Where a robot arm's first joint sits in the foot, a row of screws has to be hidden. This part covers them.

- Measured down from the seam, where the turning link begins, the foot has a round seat 78 mm across from 0.3 to 11 mm. Below that the foot's skin is 79 mm across, and so is the link above.
- Nine countersunk M3 heads and three 4 mm dowels lie under the seat's surface, centred 4.4 mm below the seam.
- The cover must lie flush with the skin, with no edge to catch a hand or sleeve.
- It must not touch the turning link.
- The depot takes it off to reach the screws and puts it back, with the arm assembled and without marking the paint.
- The arm works indoors and is wiped with cleaners.
- One per arm, 300 a year.

With the arm assembled, a closed ring can't come off, so this one is a slit band that springs open. Stainless spring steel 301 gives the spring and stands cleaning without a coating that would crack as it opens.

The step in the skin is 0.5 mm deep, so the strip is 0.5 mm thick. It is rolled 30 degrees further than it sits, so its ends overlap by about 28 mm until it is sprung on. With that extra bend spread evenly, only the ends and the back would touch the seat, and the band would stand about 0.3 mm proud between them. So it is rolled like a piston ring: to a radius of 39.2 mm at the ends, 36.2 mm a quarter of the way round and 33.6 mm opposite the slit. It then presses evenly all round, and its outside lies flush with the skin. The model shows it as it sits. Opening the back from a radius of 33.6 mm to 39.2 mm takes 90 N mm, which answers to 0.03 N on each millimetre of the seat's round, or 7 N in all. At a friction of 0.15 these 7 N hold the band with 1 N, ten times its own weight of 10 g, so it doesn't creep up against the turning link. It is 10.7 mm wide and fills the seat exactly, which keeps the full 0.3 mm gap to the turning link. The slit is 0.5 mm.

The strip is laser cut flat and then rolled on a numerically controlled bender, which changes the radius as the strip runs through and needs no tool of its own at 300 a year. All outer edges, including those at the slit, are rounded to 0.2 mm, because that is where fingers go. They are brushed, and the band is polished.

The model, in CadQuery:

```python
"""Base ring. A slit band of spring strip, sprung over the radial screws; the slit is toward +x.
z = 0 is its lower edge, 11 mm below the seam, and z runs up toward the seam.
It is drawn as it sits, and is rolled 30 degrees further: most opposite the slit, and not at all at the ends."""

import math
import cadquery as cq

SEAM_D = {1: 79, 2: 73, 3: 67, 4: 73, 5: 63, 6: 60, 7: 65}
RING_WIDTH = {1: 11, 2: 8.5, 3: 6.5, 4: 8.5, 5: 6, 6: 5.5, 7: 12.5}
RING_SHEET = 0.5
RING_EDGE = 0.2  # the outer edges are rounded on a brush wheel
RING_SLIT = 0.5
RING_GRIP = 0.02
RUNNING_GAP = 0.3


def polar(radius, angle):
    return radius * math.cos(math.radians(angle)), radius * math.sin(math.radians(angle))


def sector(inner, outer, start, end):
    middle = (start + end) / 2
    return (
        cq.Workplane("XY")
        .moveTo(*polar(outer, start))
        .threePointArc(polar(outer, middle), polar(outer, end))
        .lineTo(*polar(inner, end))
        .threePointArc(polar(inner, middle), polar(inner, start))
        .close()
    )


def ring_seat(joint):
    return SEAM_D[joint] - 2 * RING_SHEET


def ring_span(joint):
    """Inner radius, and half the angle of the slit."""
    radius = ring_seat(joint) / 2 - RING_GRIP
    return radius, math.degrees(RING_SLIT / 2 / radius)


joint = 1

radius, slit = ring_span(joint)
ring = (
    sector(radius, radius + RING_SHEET, slit, 360 - slit)
    .extrude(RING_WIDTH[joint] - RUNNING_GAP)
    .faces(cq.selectors.AreaNthSelector(-1))
    .edges()
    .fillet(RING_EDGE)
)

result = ring
```
